The cleaner needs lift low down, inside its four rollers, so that it doesn't tip off a pool wall. Design the float that goes into each roller; it should give at least 1.3 N in water.

Distances are from the machine's middle plane. The roller's core is a tube, 49.4 mm in bore at 151 and narrowing by 0.6 degrees a side toward its inner web at 21.5. A bearing sleeve sticks out of that web to 23.9. A wheel spigot closes the open end and reaches in to 138. A fixed 10 mm axle runs through the middle and must not rub.

The float turns with the roller at 55 rpm and must not rattle. The core floods and drains through holes in its ends. Depth is up to 3 m, in chlorinated water. We need 80,000 a year, put in by hand without adhesive.

Closed-cell bead foam, steamed in a shut mould, gives lift that a leak can't take away, which a hollow float can't promise at 3 m.

The plug is 110.5 mm long, from 25.5 to 136. That leaves 1.6 mm to the bearing sleeve and 2 mm to the wheel's spigot. Its outside has the same 0.6 degree taper as the core but is about 0.3 mm larger across. It therefore slides in freely and grips only over the last stretch, with no adhesive. The taper also releases it from the mould.

The bore runs from 15 mm at the inner end to 12.7 mm at the outer, so the axle has at least 1.3 mm all round.

Its volume is about 0.185 litres. With foam of 150 g a litre the lift is 0.185 x 0.85 x 9.81 = 1.5 N.

The model, in build123d:

```python
"""Roller float. Lift that lies low, inside a roller, where it doesn't tip the robot off a wall."""

import math
from build123d import *

DRAFT = 0.6
AXLE_D = 10
SPIGOT_D = 49.2
SPIGOT_L = 13
HUB_IN = 13.5
CORE_OUT = 151
BUSHING_L = 8
CUT = Mode.SUBTRACT


def tan(angle):
    return math.tan(math.radians(angle))


def peg(d, z0, z1, draft=DRAFT):
    """A round post or hole that is d across at z0 and narrows toward z1."""
    way, r = Plane((0, 0, z0), z_dir=(0, 0, z1 - z0)), d / 2
    return Solid.make_cone(r, r - abs(z1 - z0) * tan(draft), abs(z1 - z0), way) if draft else Solid.make_cylinder(r, abs(z1 - z0), way)


outer, inner = CORE_OUT - SPIGOT_L - 2, HUB_IN + BUSHING_L + 4
with BuildPart() as plug:
    add(peg(SPIGOT_D + 0.2, outer, inner))
    add(peg(AXLE_D + 5, inner, outer), mode=CUT)

result = plug.part
```
